Close the bottom of a gripper's cylinder against 8 bar, without standing out of the gripper's base, which bolts to a flat plate. From the centre of that base, z up, the housing has a recess 22.2 mm wide and 3 mm deep right across its 24 mm thickness, and a 16.4 mm bore above it. Four M2 threads for the cover's screws go 4.8 mm up from the recess, at x = ±8.1 and y = ±9 mm. The piston comes down to z = 6.8, with a 13.2 mm boss in its middle down to z = 1.5, and air enters the bore from z = 5.8 to 7.3. Four sensor channels of 4.1 mm, at x = ±3 and y = ±10.35 mm, must stay open for sensors and leads, and two pressed sealing balls at x = ±9.7, y = -5.2 mm need backing at z = 3. Yearly need: 1,500.

The sensor channels cut so close to the bore that no land is left for a flat gasket. The seal therefore goes round a spigot inside the bore: a 1 mm O-ring in a 14.8 mm groove, squeezed by 20%.

Plate and spigot are one piece of 6061-T6, milled from flat bar in two set-ups and anodised. The plate is 2.9 mm thick and stays 0.1 mm inside the base. Notches 10.4 mm wide and 3.7 mm deep free the sensor channels, and the plate beside them backs the balls.

The spigot ends at z = 5.8, below the air inlet, and is dished to 13.5 mm for the piston's boss. The dish leaves a floor of 1.1 mm, which 8 bar bends to about 40 MPa at most.

Air pushes on the cover with 211 mm² x 0.8 = 169 N. Four M2 screws in the corners, with sunk heads, take 42 N each.

The model, in FreeCAD:

```python
"""Base cover."""

from math import radians, tan

import FreeCAD as App
import Part
from FreeCAD import Vector

LEAD_ANGLE = 30  # lead-ins that a seal passes
BODY_W = 24
RECESS_H = 3
BASE_L, BASE_Z, BASE_CHAMFER = 22, 0.1, 0.2
BASE_RELIEF = 0.25  # clears the root of the recess
NOTCH_W, NOTCH_DEPTH, NOTCH_R = 10.4, 3.7, 2
SPIGOT_D, SPIGOT_TOP, SPIGOT_LEAD = 16.3, 5.8, 0.2
SPIGOT_GROOVE_D, SPIGOT_GROOVE_Z, SPIGOT_GROOVE_H = 14.8, 3.7, 1.3
DISH_D, DISH_Z = 13.5, 1.2
BASE_SCREW_X = 8.1
BASE_SCREW_Y = 9
BASE_HOLE = 2.4
BASE_CBORE = 4.2
BASE_SEAT_Z = 2.1
REAR = BODY_W / 2


def corners(x, y):
    return [(-x, -y), (x, -y), (x, y), (-x, y)]


def lead(radial):
    """Length of a seal's lead-in."""
    return radial / tan(radians(LEAD_ANGLE))


def half_section(*points):
    """The section of a turned shape, from (diameter, z) points."""
    section = [Vector(d / 2, 0, z) for d, z in points]
    return Part.Face(Part.makePolygon(section + section[:1]))


# Plate, notched at the front and rear
side, notch_x, notch_y = BASE_L / 2, NOTCH_W / 2, REAR - NOTCH_DEPTH
quarter = [
    (side, REAR - BASE_CHAMFER), (side - BASE_CHAMFER, REAR),
    (notch_x + BASE_CHAMFER, REAR), (notch_x, REAR - BASE_CHAMFER),
    (notch_x, notch_y)]
outline = quarter + [(-x, y) for x, y in reversed(quarter)]
outline += [(x, -y) for x, y in reversed(outline)]
points = [Vector(x, y, BASE_Z) for x, y in outline]
plate = Part.Face(Part.makePolygon(points + points[:1]))
cover = plate.extrude(Vector(0, 0, RECESS_H - BASE_Z))

notch_corners = [e for e in cover.Edges
                 if e.BoundBox.ZLength > 1
                 and abs(abs(e.CenterOfMass.y) - notch_y) < 1e-4]
cover = cover.makeFillet(NOTCH_R, notch_corners)

sides = [e for e in cover.Edges
         if abs(e.CenterOfMass.z - RECESS_H) < 1e-4
         and abs(abs(e.CenterOfMass.x) - side) < 1e-4]
cover = cover.makeChamfer(BASE_RELIEF, sides)

# Dished spigot with the seal's groove
spigot = half_section(
    (0, RECESS_H), (SPIGOT_D, RECESS_H), (SPIGOT_D, SPIGOT_GROOVE_Z), (SPIGOT_GROOVE_D, SPIGOT_GROOVE_Z),
    (SPIGOT_GROOVE_D, SPIGOT_GROOVE_Z + SPIGOT_GROOVE_H), (SPIGOT_D, SPIGOT_GROOVE_Z + SPIGOT_GROOVE_H),
    (SPIGOT_D, SPIGOT_TOP - lead(SPIGOT_LEAD)), (SPIGOT_D - 2 * SPIGOT_LEAD, SPIGOT_TOP),
    (0, SPIGOT_TOP))
cover = cover.fuse(spigot.revolve(Vector(0, 0, 0), Vector(0, 0, 1), 360)).removeSplitter()
cover = cover.cut(Part.makeCylinder(DISH_D / 2, SPIGOT_TOP - DISH_Z, Vector(0, 0, DISH_Z)))

for x, y in corners(BASE_SCREW_X, BASE_SCREW_Y):
    base = Vector(x, y, BASE_Z)
    cover = cover.cut(Part.makeCylinder(BASE_HOLE / 2, RECESS_H, base))
    cover = cover.cut(Part.makeCylinder(BASE_CBORE / 2, BASE_SEAT_Z - BASE_Z, base))

result = cover
Part.show(result)
```
